Design the visible cover for the side of a bracelet link. There are sixteen per bracelet, so 320,000 a year.

It goes over a flat side plate, 0.3 mm thick, 15.6 mm long and 2.4 mm wide, with rounded ends and bowed to a 50 mm radius. Heights are from the plate's inner face, positive outward. Two riveted pin ends, 1.3 mm across, stand up to 0.5 mm at 6.9 mm either side of the middle. A moving stud reaches 0.4 mm.

On the inner side a slide runs at -0.3 mm, and its feet fill the middle 1.8 mm of the width. The cover must hold on without touching either. Links follow each other every 16.3 mm, and covers must not meet in a straight band. Stay below 2.4 mm in height.

It takes no band pull, but it rubs on sleeves and skin, and it is fitted last, after gilding.

The cover carries no pull, so thin stock will do. I use 0.2 mm brass C260, drawn to a shallow half-round shell, trimmed and gilded. With 320,000 a year the drawing tool is well used.

The shell is 16 mm long and 2.8 mm wide, which leaves 0.3 mm to the next one. Its straight rim encloses the plate's edge, and above it the dome rises 0.85 mm. Inside, that leaves 0.65 mm over the plate along the middle. It falls toward the rounded noses but still clears the 0.2 mm pin ends there.

To fix it without heat, the rim along both sides is rolled under the plate. The lips are 0.25 mm deep, so they stay 0.05 mm from the slide. They end 0.95 mm from the centre line, just outside the slide's feet. The rounded noses have no lips.

The part in CadQuery (millimetres):

```python
"""Limb: the cover. Its rim lies at z = 0, and the side plate's inner face at z = LIP."""

from math import degrees
import cadquery as cq

SHEET = 0.3  # thickness of the side plate
BOW_R = 50
LIMB_L, LIMB_W, LIMB_RISE, LIMB_T, NOSE_L = 16, 2.8, 0.85, 0.2, 2.4
LIP = 0.25  # along both sides a limb's rim is rolled so far in under its side plate
SKIRT = LIP + SHEET


def bow(part, s):
    """The part, moved by s along a link's bow."""
    return part.rotate((0, BOW_R, 0), (0, BOW_R, 1), degrees(s / BOW_R))


def limb_body(inset=0):
    """The outside of a limb, or with an inset the room in it; its rim lies at z = 0."""
    s, r = LIMB_L / 2 - NOSE_L, LIMB_W / 2 - inset
    nose = (
        cq.Workplane("XY")
        .lineTo(NOSE_L - inset, 0)
        .ellipseArc(NOSE_L - inset, r, 0, 90)
        .close()
        .revolve(180, (0, 0, 0), (1, 0, 0))
    )
    body = (
        cq.Workplane("YZ")
        .moveTo(r, 0)
        .threePointArc((0, r), (-r, 0))
        .close()
        .revolve(degrees(2 * s / BOW_R), (BOW_R, 0, 0), (BOW_R, 1, 0))
    )
    body = (
        bow(body, -s)
        .union(bow(nose, s))
        .union(bow(nose.rotate((0, 0, 0), (0, 0, 1), 180), -s))
    )
    skirt = cq.Solid.extrudeLinear(body.faces("<Z").val(), cq.Vector(0, 0, -SKIRT))
    flatten = cq.Matrix([[1, 0, 0, 0], [0, 1, 0, 0], [0, 0, (LIMB_RISE - inset) / r, 0]])
    dome = cq.Workplane(obj=body.val().transformGeometry(flatten))
    return dome.union(cq.Workplane(obj=skirt)).translate((0, 0, SKIRT))


def lips(y):
    """The triangles along both sides, with their outer faces at y."""
    s = LIMB_L / 2 - NOSE_L
    part = (
        cq.Workplane("YZ")
        .polyline([(y - LIP, 0), (y, 0), (y, LIP)])
        .close()
        .polyline([(LIP - y, 0), (-y, 0), (-y, LIP)])
        .close()
        .revolve(degrees(2 * s / BOW_R), (BOW_R, 0, 0), (BOW_R, 1, 0))
    )
    return bow(part, -s)


limb = (
    limb_body()
    .cut(limb_body(LIMB_T))
    .union(lips(LIMB_W / 2 - LIMB_T))  # the lips
    .cut(lips(LIMB_W / 2))
)

result = limb
```
